Root bone of a robot thumb, 200 a year, dry rooms. Datum: root pin, x along it, y to the thumb's back, z to its tip.

At the root, a carrier has two lugs, 12.2 mm over both and 8.2 apart, rounded at 6 mm. Their 3.006 mm pin is held by your link. Between them a 13.9 mm pulley turns on it. Behind them the carrier's flat table, 8 mm in radius, lies at y 8.7 when the root is straight, and your link's back must stop on it. Two cords, a 5.2 mm spring and a lead come up between the lugs and run on inside.

The next joint is at z 35. There the next link's ears stand 10.3 mm apart on a 3 mm pin, which turns in two bushes, 4.24 mm outside and 2 long, in your part. The ears' flat heels lie 7.3 mm before that pin when the thumb is straight, and must stop there. A 2 mm pin of theirs swings past in front at radius 5.5.

Dowels of 2.02 mm cross at y 2.8, z 29.7 (cord, 303 N) and y 3, z 38.2. A rubber sleeve slides on from the far end. The thumb's tip takes 15 N, 91 mm from the root.

So much runs through this link that it becomes a channel, open toward the palm: 8.2 mm wide inside, with side walls of 3.6 mm and a back of 1.4 mm. It is milled from 6061-T6.

The outside is a straight 15.4 × 15.7 mm section from behind the root to the far shoulders, so the sleeve slides on without a step in its way. From z 6.3 on its back lies at y 8.7, and lands on the carrier's table.

At the root the fork is 12.5 mm wide and its ears 1.45 mm thick. A sideways 15 N at 91 mm gives 1.37 N m, which the ears take as a pair of about 100 N forces. The pin presses into 2.98 mm holes.

At the far end two lugs, each 2 mm thick and 6 mm apart, hold the bushes in 4.2 mm seats. The shoulders at z 27.7 are flat, because the next link's heels land on them. The lugs' front is cut back to a radius of 4.3 mm, where the passing pin needs room.

Even if one lug took the whole 303 N of the cord, its hole would bear 303 / (2 × 2) = 76 MPa.

CAD program (CadQuery, mm):

```python
"""First thumb link."""

import math
import cadquery as cq

GAP = 0.3  # between the round end of a link and its neighbour
SIDE_PLAY = 0.15  # between an ear and its lug
BACK_WALL = 1.4
CORNER = 1.7  # inside corners of milled pockets, and of outlines
PIN_D, SMALL_PIN_D = 3, 2  # hardened dowels
LEAD_IN, SMALL_LEAD_IN, BURR = 0.3, 0.15, 0.05  # chamfer at the mouth of a hole; the small one where walls are thin; a tumbled edge where a shoulder leaves no room
PIN_FIT = 0.02
PIN_SIZES = {PIN_D: PIN_D, SMALL_PIN_D: SMALL_PIN_D + PIN_FIT}  # the small dowels are bought oversize, and take the smallest reamer
PIN_HOLE, SMALL_PIN_HOLE = (size - PIN_FIT for size in PIN_SIZES.values())
SLOT, ROOT_SLOT, LUG = 6, 8.2, 2  # room between two lugs, and a lug's thickness
BUSH_SEATS = {PIN_D: 4.2, SMALL_PIN_D: 3}  # each lug holds a greased bronze bush, through which its pin slips
TONGUE = SLOT + 2 * LUG
FORK = TONGUE + 2 * SIDE_PLAY
ROOT_FORK = FORK + ROOT_SLOT - SLOT


class Joint:
    """Radius of ears and lugs, depth of the fork, width over the ears, and the pin."""

    def __init__(self, r, web, ears, pin):
        self.r, self.web, self.ears, self.pin = r, web, ears, pin
        self.floor = r + GAP
        self.back = self.floor + BACK_WALL


BASE = Joint(7, 9.5, 16, PIN_D)
ROOT = Joint(7, 7.3, 15.4, PIN_D)
ROOT_EAR_R, ROOT_LUG_R = 5, 6
COUPLER_FOOT = (3, 3.2)
CURL_ANCHOR = (-4.7, 2.9)  # pin across the ears, on whose thimble the cord is hitched
ROOT_ANCHOR = (2.8, -5.3)
KEEPER_GAP = 0.25

lower, upper, top = ROOT, BASE, 35
pad_from, neck = 6.5, 7


def polar(r, degrees, centre=(0, 0)):
    return (
        centre[0] + r * math.cos(math.radians(degrees)),
        centre[1] + r * math.sin(math.radians(degrees)),
    )


def pocket(y, width, z0, z1, depth):
    """A milled pocket with round corners, from y toward the palm."""
    return (
        cq.Workplane("XZ", origin=(0, y, 0))
        .center(0, (z0 + z1) / 2)
        .rect(width, z1 - z0)
        .extrude(depth)
        .edges("|Y")
        .fillet(CORNER)
    )


def link_outline():
    """A link from the side."""
    hub, shoulder = (0, top), top - upper.floor

    # what the lugs give up in front, where a pin in the next link's ears swings past
    angle = math.degrees(math.atan2(CURL_ANCHOR[1], CURL_ANCHOR[0]))
    lug = math.hypot(*CURL_ANCHOR) - SMALL_PIN_D / 2 - KEEPER_GAP
    reach = lug + CORNER
    low_angle = 270 - math.degrees(math.acos((upper.floor - CORNER) / reach))
    high, low = polar(reach, angle, hub), polar(reach, low_angle, hub)  # centres of its inside corners
    tip_angle = angle - math.degrees(math.asin(CORNER / upper.r))

    return (
        cq.Workplane("YZ")
        # the thumb's root narrows to a round nose
        .moveTo(*polar(ROOT_EAR_R, 200))
        .threePointArc(polar(ROOT_EAR_R, 265), polar(ROOT_EAR_R, 330))
        .lineTo(lower.back, pad_from - 0.5)
        .lineTo(upper.back, top - upper.r)
        .lineTo(upper.r, top)
        .threePointArc(polar(upper.r, tip_angle / 2, hub), polar(upper.r, tip_angle, hub))
        .lineTo(*polar(CORNER, angle - 90, high))
        .threePointArc(polar(CORNER, angle - 135, high), polar(lug, angle, hub))
        .threePointArc(polar(lug, (angle + low_angle) / 2, hub), polar(lug, low_angle, hub))
        .threePointArc(polar(CORNER, (low_angle - 270) / 2, low), (low[0], shoulder))
        .lineTo(-neck, shoulder)
        .lineTo(-neck, pad_from - 2)
        .close()
    )


# Each is (spot, diameter, width, chamfer). A lug's pin before the joint stands close to the shoulder.
cross_holes = [
    ((0, 0), PIN_HOLE, lower.ears, LEAD_IN),
    ((0, top), BUSH_SEATS[upper.pin], TONGUE, SMALL_LEAD_IN),
    ((COUPLER_FOOT[0], top + COUPLER_FOOT[1]), SMALL_PIN_HOLE, TONGUE, SMALL_LEAD_IN),
    ((ROOT_ANCHOR[0], top + ROOT_ANCHOR[1]), SMALL_PIN_HOLE, TONGUE, BURR),
]

far = 2 * BASE.back
hood = ROOT_LUG_R + GAP  # where the back wall of the fork begins

part = link_outline().extrude(lower.ears / 2, both=True)

# shoulders
for way in (-1, 1):
    part = part.cut(
        cq.Workplane("XY")
        .box(far, 2 * far, 2 * top, centered=(True, True, False))
        .translate((way * (TONGUE + far) / 2, 0, top - upper.floor))
    )

# fork, open to the back up to the hood that covers the joint
part = part.cut(pocket(lower.floor, ROOT_FORK, -far, lower.web, far))
part = part.cut(pocket(far, ROOT_FORK, -far, hood, far))

# channel; in this link it holds cords, spring and lead
part = part.cut(pocket(upper.floor, ROOT_SLOT, 0, top - upper.floor - 0.4, far))
part = part.cut(pocket(upper.floor, SLOT, pad_from, 2 * top, far))
part = part.cut(pocket(far, SLOT, top - upper.r / 2, 2 * top, far))

for (y, z), d, width, lead_in in cross_holes:
    for way in (-1, 1):
        mouth = cq.Plane(origin=(way * width / 2, y, z), xDir=(0, 1, 0), normal=(way, 0, 0))
        part = (
            part.copyWorkplane(cq.Workplane(mouth))
            .pushPoints([(0, 0)])
            .cskHole(d, d + 2 * lead_in, 90, depth=width / 2)
        )

result = part
```
